Design the foot of a lift arm's post. It holds the rear pivot of the lower link, and lets us shift that pivot to plumb the arm. Take the pivot axis as datum, with x to the rear.

The post is 200 wide and lands on the foot's top, 50 above the axis, from x = 15 to 119. The link is a 76 mm tube on a boss 70 across and 90 long; it leaves forward and swings 30 degrees up and down. With the link level, the boss's set screw faces 70 degrees down from the rear, and a key must reach it. Hoses run beside it, out to 65 from the centre plane. A bearing carrier lies on each side, on faces 200 apart. Its guide block is 62 long and 58 high, with corners rounded to 10, and must slide 4 each way. Two M8 screws at x = 95, 18 above and below the axis, clamp it. A plate with the adjusting screws closes the rear end at x = 158. A lashing eye of 14 mm is wanted near the front.

The link pushes with up to 9 kN. Quantity: 150 a year.

A hollow section gives both carrier faces and the post's seat at once, so I saw 218 mm of 200 x 100 x 6 in S355 and mill the openings. It matches the post's width and welds straight to it.

The link settles the front. Raised 30 degrees, its tube reaches about 79 above the axis at the foot's front edge, well past the top wall. Both walls are therefore notched, 130 wide, which also passes the hoses. The top notch stops at x = 8, some 7 short of the post, so the post keeps its full weld. The bottom one runs to x = 30, which lets the key in to the boss's set screw.

Each side wall has a slot 70 long and 58.05 high: 4 mm of travel each way, and 0.05 of play on the flats that take the vertical load. Welding pulls the walls by more than that, so the slots are left a millimetre small in the loose tube and cut to size, in line, once the post and the rear plate are welded on. The fore-and-aft push goes to the adjusting screws. Four small holes through top and bottom hold the tube down on the mill.

CAD program (CadQuery, mm):

```python
"""Foot. Lies under the post, with the lower pivot at its origin."""

import cadquery as cq

CLEAR = {6: 6.6, 8: 9, 10: 11, 12: 13.5, 16: 17.5}
BOX = (200, 100, 6)  # width, height, wall; the post has the same outside
FOOT_TOOLING = (35, 100)
TOOLING_Y = 77
WINDOW_R = 9
FOOT_FRONT, FOOT_REAR = -60, 158  # from the lower pivot
NOTCH_WIDTH, FOOT_NOTCH_TOP, FOOT_NOTCH_BOTTOM = 130, 8, 30
LASHING_HOLE = (-47, -20, 14)  # x, z, diameter
SPIGOT_D = 58
SPIGOT_PLAY = 0.05
SLIDER_LENGTH, SLIDER_R = 62, 10  # the bearing carrier's guide block: length and corner radius; it bears on its flats
LEVEL_SCREWS, LEVEL_TRAVEL = (95, 18), 4  # the carriers' clamping screws: x, and z above and below the axis; the carriers shift 4 each way
SIDES = (-1, 1)


def pairs(xs, y):
    return [(x, side * y) for x in xs for side in SIDES]


def hollow_section(width, height, wall, x0, x1):
    """A hollow section along X; a cold-formed one has corners of twice its wall."""
    corner = 2 * wall
    start = cq.Workplane("XY", origin=(x0, 0, 0))
    along = (False, True, True)
    outside = start.box(x1 - x0, height=height, width=width, centered=along).edges("|X").fillet(corner)
    inside = (
        start.box(x1 - x0, width - 2 * wall, height - 2 * wall, centered=along)
        .edges("|X")
        .fillet(corner - wall)
    )
    return outside.cut(inside)


def opening(x0, x1, width, z, depth):
    """A window with round corners, from height z up."""
    return (
        cq.Workplane("XY", origin=((x0 + x1) / 2, 0, z))
        .box(abs(x1 - x0), width, depth, centered=(True, True, False))
        .edges("|Z")
        .fillet(WINDOW_R)
    )


top = BOX[1] / 2
foot = hollow_section(*BOX, FOOT_FRONT, FOOT_REAR)
for end, z in ((FOOT_NOTCH_TOP, top - BOX[2]), (FOOT_NOTCH_BOTTOM, -top)):
    foot = foot.cut(opening(2 * FOOT_FRONT, end, NOTCH_WIDTH, z, BOX[2]))

slider_window = (
    cq.Workplane("XY")
    .box(SLIDER_LENGTH + 2 * LEVEL_TRAVEL, 2 * BOX[0], SPIGOT_D + SPIGOT_PLAY)
    .edges("|Y")
    .fillet(SLIDER_R)
)
level_holes = (
    cq.Workplane("XZ")
    .pushPoints(pairs(LEVEL_SCREWS[:1], LEVEL_SCREWS[1]))
    .circle(8 / 2)
    .extrude(BOX[0], both=True)
)
lashing_hole = (
    cq.Workplane("XZ")
    .center(*LASHING_HOLE[:2])
    .circle(LASHING_HOLE[2] / 2)
    .extrude(BOX[0], both=True)
)
tooling_holes = (
    cq.Workplane("XY")
    .pushPoints(pairs(FOOT_TOOLING, TOOLING_Y))
    .circle(CLEAR[6] / 2)
    .extrude(BOX[1], both=True)
)
foot = foot.cut(slider_window).cut(level_holes).cut(lashing_hole).cut(tooling_holes)

result = foot
```
